- Carries a rotor's motor and swings it from 15° back to 90° forward. Two per aircraft, 600 a year.
- Datum: tilt axis, middle plane between the two supports.
- Servo between the supports: 24 mm wide, reaching 12 ahead of the axis and 7 above. Screw heads behind the axis reach 10.4 up, and a loop of motor leads 16 up.
- Driven side: a bought arm, 2.6 thick, starting 14 from the middle plane. Hub 9 mm across; arm 5 wide with a round end 15.5 above the axis.
- Free side: flanged bearing, 3 x 8 x 4, flange 9.5 x 0.9.
- Motor: base 29.2 across, four M3 on a 19 mm circle, on a line through the axis. Its face may be up to 25 above the axis. Keep 8 mm clear at its centre.
- Three 1.8 mm leads come up into the motor from below, side by side, 11.3 behind its centre, where its base is open between two screws.
- Full thrust 20 N; angular play under 0.5° each way.

Play in this piece goes straight into the thrust direction, so the arm drops into a window of its own outline with 0.04 mm all round. Over the 13 mm arm that is at most 0.35° each way.

It is a fork with 3 mm cheeks, 28 mm apart inside, which leaves 2 mm beside the servo. The motor plate is also 3 mm, with its underside 18.5 mm above the axis. Motor screw heads then clear the lead loop, and at 90° forward the plate passes 6.5 mm ahead of the servo.

The plate's weakest line runs through the centre hole and two edge notches, where 10 mm of width remains. Full thrust bends it to about 6 MPa. The leads use the rear notch, which is bevelled underneath.

Milled 6061-T6 gives the accuracy. Outline, arm window and bearing seat are cut in one set-up, so they share an axis; the fork is opened last, with 4 mm corner radii. The bearing is bonded into 8.02 mm, because a press fit could pinch it.

CAD program (build123d, mm):

```python
"""Tilt yoke. The origin is on the tilt axis; the cheek at +x takes the servo's arm, the other the bearing."""

import math
from build123d import *

TILT_ARM_W = 5
TILT_ARM_L = 15.5
TILT_HUB_D = 9
ARM_PLAY = 0.04
YOKE_HALF, YOKE_CHEEK, YOKE_L, YOKE_H, YOKE_T, YOKE_EYE, YOKE_FILLET = 17, 3, 26, 21.5, 3, 7, 4
IDLER_D = 8
IDLER_SEAT = IDLER_D + 0.02  # G7, for retaining compound: a safe press would pinch so small a bearing
LEAD_NOTCH_D, LEAD_NOTCH_BEVEL = 8, 0.8  # in the motor plate's edges
MOTOR_PCD = 19
MOTOR_HOLE_D = 3.4
MOTOR_RELIEF_D = 8
LEAD_IN = 0.3


def sin(degrees):
    return math.sin(math.radians(degrees))


def cos(degrees):
    return math.cos(math.radians(degrees))


MOTOR_HOLES = [(MOTOR_PCD / 2 * cos(a), MOTOR_PCD / 2 * sin(a)) for a in (45, 135, 225, 315)]


def around(middle, size):
    return middle - size / 2, middle + size / 2


def both_sides(half):
    """An outline from the corners of its half at +x."""
    return [*half, *((-p[0], *p[1:]) for p in reversed(half))]


def outline(points, grow=0):
    """A face through corners (u, v) or (u, v, radius)."""
    if sum(a[0] * b[1] - a[1] * b[0] for a, b in zip(points, [*points[1:], points[0]])) < 0:
        points = points[::-1]
    with BuildSketch() as sketch:
        Polygon(*(p[:2] for p in points), align=None)
        for u, v, *radius in points:
            if radius and radius[0]:
                fillet(sketch.vertices().sort_by_distance((u, v, 0))[0], radius[0])
        if grow:
            offset(amount=grow, kind=Kind.INTERSECTION)
    return sketch.sketch.face()


def prism(plane, points, height, draft=0, grow=0):
    """An outline drawn on a plane and extruded along its normal."""
    with BuildPart() as body:
        extrude(plane * outline(points, grow), height, dir=plane.z_dir, taper=draft)
    return body.part


def rod(start, end, d, end_d=None):
    """A cylinder or cone between two points."""
    way = Vector(end) - Vector(start)
    plane = Plane(start, z_dir=way)
    return Solid.make_cone(d / 2, end_d / 2, way.length, plane) if end_d else Solid.make_cylinder(d / 2, way.length, plane)


def bore(start, end, d):
    add(rod(start, end, d), mode=Mode.SUBTRACT)


def yoke_side():
    """Side view of the yoke about the tilt axis: a round eye with tangents to the motor plate."""
    half, under = YOKE_L / 2, YOKE_H - YOKE_T
    lean = math.degrees(math.atan2(half, under) - math.asin(YOKE_EYE / math.hypot(half, under)))
    touch = (YOKE_EYE * cos(lean), -YOKE_EYE * sin(lean))
    with BuildSketch() as side:
        with BuildLine():
            Polyline(touch, (half, under), (half, YOKE_H), (-half, YOKE_H), (-half, under), (-touch[0], touch[1]))
            ThreePointArc((-touch[0], touch[1]), (0, -YOKE_EYE), touch)
        make_face()
    return side.sketch.face()


def arm_outline(grow=0):
    """The tilt servo's arm, and with grow the window that keys it in the yoke."""
    with BuildSketch() as arm:
        Circle(TILT_HUB_D / 2 + grow)
        with Locations((0, (TILT_ARM_L - TILT_ARM_W / 2) / 2)):
            SlotCenterToCenter(TILT_ARM_L - TILT_ARM_W / 2, TILT_ARM_W + 2 * grow, rotation=90)
    return arm.sketch.face()


inside = YOKE_HALF - YOKE_CHEEK
with BuildPart() as yoke:
    extrude(Plane.YZ * yoke_side(), YOKE_HALF, both=True)
    fork = [(inside, -10), (inside, YOKE_H - YOKE_T, YOKE_FILLET)]
    add(prism(Plane.XZ.offset(-20), both_sides(fork), 40), mode=Mode.SUBTRACT)
    extrude(Plane.YZ.offset(YOKE_HALF) * arm_outline(ARM_PLAY), YOKE_CHEEK + 1, dir=(-1, 0, 0), mode=Mode.SUBTRACT)
    bore((-YOKE_HALF, 0, 0), (-inside, 0, 0), IDLER_SEAT)
    add(rod((-YOKE_HALF, 0, 0), (LEAD_IN - YOKE_HALF, 0, 0), IDLER_SEAT + 2 * LEAD_IN, IDLER_SEAT), mode=Mode.SUBTRACT)
    with Locations(*((x, y, YOKE_H) for x, y in MOTOR_HOLES)):
        Hole(MOTOR_HOLE_D / 2, YOKE_T + 1)
    with Locations((0, 0, YOKE_H)):
        Hole(MOTOR_RELIEF_D / 2, YOKE_T + 1)
    with Locations(*((0, y, YOKE_H) for y in around(0, YOKE_L))):  # the leads come up through the one that lies aft
        Hole(LEAD_NOTCH_D / 2, YOKE_T + 1)
    for y in around(0, YOKE_L):  # bevelled where the leads turn in
        under = YOKE_H - YOKE_T
        add(rod((0, y, under), (0, y, under + LEAD_NOTCH_BEVEL), LEAD_NOTCH_D + 2 * LEAD_NOTCH_BEVEL, LEAD_NOTCH_D), mode=Mode.SUBTRACT)

result = yoke.part
```
